A ball launcher's barrel rolls 90° each way about the shot line. Design the gear that turns it, limits it and shows its home position. x is forward along the shot line; angles run from left toward up, at home.

The barrel is 47 mm across. It has two 4 mm wide keys, left and right, out to radius 24.8, a shallow groove at mid-width for snapping in, and a shoulder at x 16.5; the gear goes on from behind. A fixed collar ends at x 10.7.

The pinion is acetal, 20 teeth, module 0.8, 20°, thinned 0.08 mm, 48 mm above the shot line. The drive gives at most 0.31 N m. Fixed pegs between radius 42 and 47 must stop the roll at 93° each way. A reflective sensor at radius 34, angle 50°, looks forward from x 9 and must tell one side of home from the other. The pinion's mount is glass-filled, so the mesh must stay free when warm and damp. 10,000 a year.

Centres of 48 mm with 20 pinion teeth leave 100 teeth here. The load is light, 0.31 / 0.040 = 8 N at the teeth. Nylon is chosen because unlike plastics wear each other less than acetal on acetal. Natural PA6 is also pale enough for the sensor.

Nylon swells, so the teeth are thinned by 0.24 mm and the roots are 1.5 modules deep. The ring is 5.5 mm wide. A groove from the front leaves a 2 mm web and a 2 mm rim, which keeps the sections even and the teeth round.

Two keyways carry the torque. A bead 0.45 mm high snaps into the barrel's groove, so no screw is needed.

A lug 5 mm wide reaches radius 46 at the bottom and meets the pegs. The web is cut away from the sensor's spot on through 103°, past the stop, so dark or bright tells the side of home. The mould's gate is on the lug's end, which touches nothing.

The model, in FreeCAD:

```python
"""Ring gear, at home. The program's z is the brief's x, forward along the shot line; its x is to the left and its y up."""

import FreeCAD as App
import Part
from FreeCAD import Vector
from math import acos, cos, degrees, pi, radians, sin, tan

ROLL_STOP = 93
MODULE = 0.8
WHEEL_TEETH = 100
WHEEL_THINNING, DEEP_DEDENDUM = 0.24, 1.5  # heat and damp swell the unfilled gears more than the pinion's glass-filled mount
ROLL_SENSOR_R, ROLL_SENSOR_TURN, ROLL_LUG_W, ROLL_LUG_R = 34, 50, 5, 46
BARREL = 47
GEAR_X = 11
GEAR_W = 5.5


def polar(r, angle):
    return Vector(r * cos(radians(angle)), r * sin(radians(angle)), 0)


def turned(points):
    """A profile of (radius, height) turned about the z axis."""
    corners = [Vector(r, 0, z) for r, z in points]
    face = Part.Face(Part.makePolygon(corners + corners[:1]))
    solid = face.revolve(Vector(0, 0, 0), Vector(0, 0, 1), 360)
    if solid.Volume < 0:
        solid.reverse()
    return solid


def toothed(module, teeth, thinning, dedendum):
    """A whole wheel of involute teeth of 20 degrees, one of them on +x, as a face; its root lies outside the base circle."""
    pitch = module * teeth / 2
    base, root, tip = pitch * cos(radians(20)), pitch - dedendum * module, pitch + module
    involute = lambda r: tan(acos(base / r)) - acos(base / r)
    half = lambda r: degrees((pi * module / 2 - thinning) / (2 * pitch) + involute(pitch) - involute(r))
    step, edges = 360 / teeth, []
    radii = (root, (root + tip) / 2, tip)
    for k in range(teeth):
        a = k * step
        rising = [polar(r, a - half(r)) for r in radii]
        falling = [polar(r, a + half(r)) for r in reversed(radii)]
        edges.append(Part.Arc(*rising).toShape())
        edges.append(Part.LineSegment(rising[-1], falling[0]).toShape())
        edges.append(Part.Arc(*falling).toShape())
        edges.append(Part.LineSegment(falling[-1], polar(root, a + step - half(root))).toShape())
    return Part.Face(Part.Wire(edges))


def bead(r):
    """The bead in the ring gear's bore."""
    x = GEAR_X + GEAR_W / 2
    return [(r, x - 0.7), (r - 0.45, x - 0.4), (r - 0.45, x + 0.2), (r, x + 1.4)]


bore = BARREL / 2 + 0.1
gear = toothed(MODULE, WHEEL_TEETH, WHEEL_THINNING, DEEP_DEDENDUM).extrude(Vector(0, 0, GEAR_W))
gear.translate(Vector(0, 0, GEAR_X))
lug = Part.makeBox(ROLL_LUG_W, ROLL_LUG_R - 38, GEAR_W, Vector(-ROLL_LUG_W / 2, -ROLL_LUG_R, GEAR_X))
gear = gear.fuse(lug).removeSplitter()  # stops the roll

slot_l, slot_w = BARREL + 2.8, 4.05
gear = gear.cut(Part.makeBox(slot_l, slot_w, GEAR_W, Vector(-slot_l / 2, -slot_w / 2, GEAR_X)))
gear = gear.cut(turned([(0, GEAR_X), (bore, GEAR_X), *bead(bore), (bore, GEAR_X + GEAR_W), (0, GEAR_X + GEAR_W)]))
gear = gear.cut(turned([(26.6, GEAR_X + GEAR_W), (36.8, GEAR_X + GEAR_W), (36.7, GEAR_X + 2), (26.7, GEAR_X + 2)]))

# home window: open on one side of home, to beyond the stop
window = Part.makeCylinder(ROLL_SENSOR_R + 2, 3, Vector(0, 0, GEAR_X), Vector(0, 0, 1), ROLL_STOP + 10)
window = window.cut(Part.makeCylinder(ROLL_SENSOR_R - 3, 3, Vector(0, 0, GEAR_X)))
window.rotate(Vector(0, 0, 0), Vector(0, 0, 1), ROLL_SENSOR_TURN)
gear = gear.cut(window)

result = gear
Part.show(result)
```
